The outlet head of a laboratory instrument slides up and down on two rods, and the user locks its height by hand. This part does the locking. Datum: the surface of the 4 mm steel rod that it presses on; distances run outward along its axis.
- Thread: M4 in an aluminium block, from 0 to 5.5 mm, then a 6 mm clearance hole.
- The side of the arm that carries the block stands at 19.7 mm.
- A shelf of the arm lies 9 mm below the axis.
- To hold: a head of 60 g, a spring force under 2 N, and the tug of a thin cable.
- Used with wet gloves; buffer and alcohol.
- No tool, and one turn must free the slide.
- 1,000 are needed a year.

Fingers turn a small knob with about 0.3 N m. On an M4 thread that presses with roughly 0.3 / (0.2 × 0.004) = 375 N, so friction on the rod holds far more than the head and its spring ask for. M4 is ample.

The knob is 15 mm across and 4.5 mm thick, to be knurled for wet gloves. Its radius of 7.5 mm leaves 1.5 mm to the shelf below. The shank is 20 mm long, which puts the knob just outside the arm's side, where fingers get round it.

The tip is flat with a 0.4 mm chamfer, which also starts the thread. The screw is turned in one piece from stainless 303 bar, as a pressed-on knob could work loose. A hard tip on a steel rod will leave faint marks in time; I accept that for a screw without loose pads.

CAD program (FreeCAD, mm):

```python
"""Thumbscrew."""

import math
import FreeCAD as App
import Part
from FreeCAD import Vector

THUMB_OUTSIDE = [(2, 0, 0.4), (2, 20), (7.5, 20, 0.5), (7.5, 24.5, 0.5)]


def broken(profile):
    """A turned profile with its chamfers drawn in."""
    points = []
    for before, (r, z, *edge), after in zip(profile[-1:] + profile, profile, profile[1:] + profile[:1]):
        if edge:
            for other in (before, after):
                step = edge[0] / math.dist(other[:2], (r, z))
                points.append((r + (other[0] - r) * step, z + (other[1] - z) * step))
        else:
            points.append((r, z))
    return points


def turn(outside):
    """Revolves the section between the Z axis and a profile that runs upward."""
    inside = [(0, outside[0][1]), (0, outside[-1][1])]
    points = [Vector(r, 0, z) for r, z in broken(outside + inside[::-1])]
    face = Part.Face(Part.makePolygon(points + points[:1]))
    return face.revolve(Vector(0, 0, 0), Vector(0, 0, 1), 360)


screw = turn(THUMB_OUTSIDE)

result = screw
Part.show(result)
```
